At the rear of a 24-cell drone battery, one conductor has to join a group of three cells to the next three in series, at up to 90 A, or 30 A a cell. From the lower front corner of this block of six, the cell ends lie at x = 11.25 and 33.75 and at heights of 11.25, 33.75 and 56.25 mm, the first group being the lowest two and the middle one at x = 33.75, and the plastic holder has locating studs, 4 mm across and 0.5 mm high, wherever four cells meet, on a 22.5 mm grid that includes x = 0. The second group turns its plus ends to the conductor: round each 10 mm cap the can's shoulder, which is minus, lies 0.3 mm lower, and a fibre-paper ring 0.3 mm thick must cover it before the conductor goes on, or the cell is shorted. The neighbouring conductor, at another voltage, ends at x = -2.25; 2,000 batteries a year need one each, welded to the cells.

Copper, 0.5 mm thick, is thin enough to laser-weld to a cell's end and no thicker than the studs. Nickel strip would have about four times the resistance.

The link is a plain rectangle of 40.5 x 63 mm, laser-cut and deburred. Its edges lie 2.25 mm inside the block, which clears the studs along the border by 0.25 mm and leaves 4.5 mm to the next conductor. Corners are rounded to 2 mm, so they can't cut the insulation laid over them.

Two holes of 4.5 mm drop over the studs at x = 22.5, so the link places itself for welding.

From one group to the other the current crosses three gaps, each 18 mm wide between holes and edges: 90 A / 27 mm2 is 3.3 A/mm2 on average. Over one cell pitch that makes about 0.04 W a gap, so heat doesn't matter here.

The model, in build123d:

```python
"""Return link."""

import math
from build123d import *

CELL_PITCH = 22.5
ROWS = 3
LINK_T = 0.5
LINK_INSET = 2.25
LINK_R = 2


def outline(corners):
    """A face through corners (x, y, radius)."""
    points, runs = [Vector(x, y) for x, y, _ in corners], []
    for k, (p, (_, _, r)) in enumerate(zip(points, corners)):
        back, on = (points[k - 1] - p).normalized(), (points[(k + 1) % len(points)] - p).normalized()
        half = math.radians(back.get_angle(on)) / 2
        cut = r / math.tan(half)
        runs.append((p + back * cut, p + (back + on).normalized() * (r / math.sin(half) - r), p + on * cut) if r else (p, p, p))
    edges = []
    for (a, m, b), following in zip(runs, runs[1:] + runs[:1]):
        edges += [Edge.make_three_point_arc(a, m, b)] if a != b else []
        edges.append(Edge.make_line(b, following[0]))
    face = Face(Wire(edges))
    return face if face.normal_at().Z > 0 else outline(corners[::-1])


def between_cells(columns):
    """The points where four cells meet."""
    return [(column * CELL_PITCH, row * CELL_PITCH) for column in range(1, columns) for row in range(1, ROWS)]


def link(corners):
    """A flat cell link. Corners are in cells from the lower front corner of the block it joins, anticlockwise."""
    inset = []
    for before, (column, row), after in zip(corners[-1:] + corners[:-1], corners, corners[1:] + corners[:1]):
        run, climb = after[0] - before[0], after[1] - before[1]
        inset.append((column * CELL_PITCH - math.copysign(LINK_INSET, climb), row * CELL_PITCH + math.copysign(LINK_INSET, run), LINK_R))
    with BuildPart() as strip:
        with BuildSketch():
            add(outline(inset))
        extrude(amount=LINK_T)
    return strip.part


with BuildPart() as strip:
    add(link([(0, 0), (2, 0), (2, ROWS), (0, ROWS)]))
    with Locations(*between_cells(2)):
        Hole(LINK_INSET)

result = strip.part
```
